- Upper plate of a fork that turns about an upright 35 mm pin and carries glass ahead of it. Datum: pin axis.
- Two side plates support it from below, 70 mm apart inside and 100 mm outside, from about 115 to 277 mm ahead.
- 1000 kg of glass hangs 631 mm ahead. Upper and lower plates, 143 mm apart, share that as a couple: 43 kN forward pull here.
- Locking plunger, M27 x 2, 58 mm ahead. With the fork turned aside and its pin tilted level, a 500 kg pane puts 27 kN sideways on this plate at the plunger, and 45 kN the other way at the pin.
- Stop dowel: 16 mm, pressed in 88 mm ahead.
- A switch below, at 52 mm radius and 35° off the rear toward the machine's right, must be covered when the fork is straight and bare at 90° either way.
- Outdoors. One per machine, 60 a year.

The sideways load sets the plate: 15 mm S355, 68 mm wide at the pin. The pin's 45 kN bends it edgewise, with 45 × 58 = 2610 Nm at the plunger hole. There the plate is 75.6 mm wide less the 27 mm hole, a section modulus of 13,600 mm³, so it sees about 190 MPa against a yield of 355. The pull asks less: beside the 35 mm hole the plate has 2 × 16.5 × 15 = 495 mm², so 43 kN gives 87 MPa. Further forward it widens to 100 mm, flush with the side plates, for long welds.

The neck has a second purpose. At 90° the switch would lie under a full-width plate and still read "straight". The narrow neck leaves it bare there, and a 14 mm wide finger, reaching to 57 mm radius, covers it only near straight ahead.

The outline is laser-cut. The pin hole is bored, the plunger hole tapped, which needs no separate nut, and the dowel hole reamed for a press fit. Zinc plating covers plate and welds.

CAD program (FreeCAD, mm):

```python
"""Fork top."""

from math import sin, tan

import FreeCAD as App
import Part
from FreeCAD import Vector

DOWEL_GRIP = 0.03  # comes off the reamed hole of a dowel
SLEW_PIN_D = 35
SLEW_X = -188
SLEW_LOCK_R = 58
SLEW_STOP_R = 88
HEAD_STOP_D = 16
FORK_T = 15
FORK_Y = 35
FORK_FRONT = -465
SLEW_SWITCH_R = 52
SLEW_SWITCH_AT = 35
SLEW_PLUNGER = dict(thread=27, grip=15, height=50, pin=20, out=28, pull=28, seat=2)


def outline(*corners):
    """A face through corners (x, y) or (x, y, radius)."""
    points, ends = [Vector(c[0], c[1], 0) for c in corners], []
    for i, (corner, p) in enumerate(zip(corners, points)):
        back, on = (points[i - 1] - p).normalize(), (points[(i + 1) % len(points)] - p).normalize()
        half, r = back.getAngle(on) / 2, corner[2] if len(corner) > 2 else 0
        if r:
            ends.append((p + back * (r / tan(half)), p + (back + on).normalize() * (r / sin(half) - r), p + on * (r / tan(half))))
        else:
            ends.append((p,))
    edges = []
    for a, b in zip(ends, ends[1:] + ends[:1]):
        if len(a) > 1:
            edges.append(Part.Arc(*a).toShape())
        if (a[-1] - b[0]).Length > 1e-6:
            edges.append(Part.LineSegment(a[-1], b[0]).toShape())
    return Part.Face(Part.Wire(edges))


def hole(d, x):
    """A round hole through the plate."""
    return Part.makeCylinder(d / 2, FORK_T + 2, Vector(x, 0, -1))


front, half = FORK_FRONT - SLEW_X, FORK_Y + FORK_T
waist = (-45, 34, 60)  # the upper plate's neck leaves the slew switch bare at full slew
edge = [(36, 34, 33), waist, (-100, half, 60), (front, half, 0)]
plate = outline(*[(x, -y, r) for x, y, r in reversed(edge)], *edge).extrude(Vector(0, 0, FORK_T))

tab = outline((25, -7), (SLEW_SWITCH_R + 5, -7, 4), (SLEW_SWITCH_R + 5, 7, 4), (25, 7))  # covers the slew switch while the head is straight
tab.rotate(Vector(0, 0, 0), Vector(0, 0, 1), SLEW_SWITCH_AT)
part = plate.fuse(tab.extrude(Vector(0, 0, FORK_T))).removeSplitter()

part = part.cut([
    hole(SLEW_PIN_D, 0),
    hole(SLEW_PLUNGER["thread"], -SLEW_LOCK_R),
    hole(HEAD_STOP_D - DOWEL_GRIP, -SLEW_STOP_R),
])

result = part
Part.show(result)
```
